This part carries a flexible nylon wheel on a lunar rover's drive axle and helps to keep dust from the bearings. Zero is the plane where the wheel's outboard face bears on it; positive is outboard.

Neighbours:
- Wheel: 3 mm pad with a 28.4 mm bore; four M2.5 x 8 screws come from inboard on a 35 mm circle, through a further 1 mm ring with a 28.2 mm bore.
- Fixed bearing housing: a nose 24 mm across, on the axis, that ends at 7.3 mm.
- Sleeve on the axle: 12.6 mm across, ends at 8 mm; this part clamps it.
- Axle: 9.96 mm round to 9.4 mm, then a hexagon 7.96 mm across flats to 14.4 mm, with an M4 thread in its end and a 12 mm washer.

It passes 2.7 N m, and 240 N in a fall. It goes on last, where the axle can't be seen. Make twelve a year.

The hub has to reach back over the fixed nose, so it becomes a hat. I turn it from 6061 from both ends and broach the hexagon.

The hat is 28 mm outside and 25 mm inside. It leaves 0.5 mm round the 24 mm nose over a length of 11.3 mm, which makes a long, narrow path for dust. Its lip runs 4 mm inboard and so centres the wheel and its ring.

The flange, 42 mm across and 4 mm thick, takes the M2.5 screws over its full depth.

Inside, the face at 8 mm bears on the sleeve. A 10 mm bore, 2 mm long, centres the hub, then a hexagon 8 mm across flats and 5 mm long takes the torque. A 1 mm cone at the hexagon's mouth leads the axle in blind. The outer face stands 0.6 mm beyond the axle's tip, so the washer clamps the hub. Black anodising finishes it.

The part in OpenSCAD (millimetres):

```openscad
// Hub. A hat over the bearing housing, with which it makes a dust labyrinth. z = 0 bears on the wheel

$fn = 96;

BREAK = 0.3;  // lead-in chamfers and broken edges
WHEEL_PAD_T = 3;
WHEEL_PCD = 35;
WHEEL_SCREWS = 4;
WHEEL_SCREW_ANGLE = 25;
WHEEL_GAP = 10;
BEARING_ID = 10;
BEARING_W = 5;
SPACER_L = 4.5;
INNER_BEARING_Z = 2;
OUTER_BEARING_Z = INNER_BEARING_Z + BEARING_W + SPACER_L;
HUB_Z = WHEEL_GAP + WHEEL_PAD_T;
HUB_D = 42;
HUB_FLANGE_T = 4;
HAT_D = 28;
HAT_BORE = 25;
HUB_PILOT_L = 2;
HEX_AF = 8;
HEX_L = 5;
CROWN_T = 2.5;
HUB_BOSS_D = 15;
HEX_LEAD = 1;
CLAMP_T = 1;
HUB_LIP = WHEEL_PAD_T + CLAMP_T;
HUB_DEPTH = OUTER_BEARING_Z + BEARING_W + SPACER_L - HUB_Z;
HUB_H = HUB_DEPTH + HUB_PILOT_L + HEX_L;
eps = 0.01;

module ring_of(pcd, count, start) {
    for (k = [0 : count - 1])
        rotate([0, 0, start + k * 360 / count])
            translate([pcd / 2, 0, 0])
                children();
}

hat = HAT_D / 2;
bore = HAT_BORE / 2;
flange = HUB_D / 2;
pilot = BEARING_ID / 2;
boss = HUB_BOSS_D / 2;
crown = HUB_DEPTH + CROWN_T;
core = pilot - 2 * HEX_LEAD;  // the lead-in cone runs on inside the hexagon

// A turned piece: its points are (radius, z)
module turned() {
    rotate_extrude()
        polygon([
            [bore + BREAK, -HUB_LIP],
            [hat - BREAK, -HUB_LIP],
            [hat, BREAK - HUB_LIP],
            [hat, 0],
            [flange - BREAK, 0],
            [flange, BREAK],
            [flange, HUB_FLANGE_T - BREAK],
            [flange - BREAK, HUB_FLANGE_T],
            [hat, HUB_FLANGE_T],
            [hat, crown - 1],
            [hat - 1, crown],
            [boss + 1, crown],
            [boss, crown + 1],
            [boss, HUB_H - BREAK],
            [boss - BREAK, HUB_H],
            [core, HUB_H],
            [core, HUB_DEPTH + HUB_PILOT_L + 2 * HEX_LEAD],
            [pilot, HUB_DEPTH + HUB_PILOT_L],
            [pilot, HUB_DEPTH + BREAK],
            [pilot + BREAK, HUB_DEPTH],
            [bore, HUB_DEPTH],
            [bore, BREAK - HUB_LIP]
        ]);
}

difference() {
    turned();

    translate([0, 0, HUB_H - HEX_L])
        cylinder(r = HEX_AF / 2 / cos(30), h = HEX_L + eps, $fn = 6);

    ring_of(WHEEL_PCD, WHEEL_SCREWS, WHEEL_SCREW_ANGLE)
        translate([0, 0, -eps])
            cylinder(d = 2.5, h = HUB_FLANGE_T + 2 * eps);  // tapped M2.5
}
```
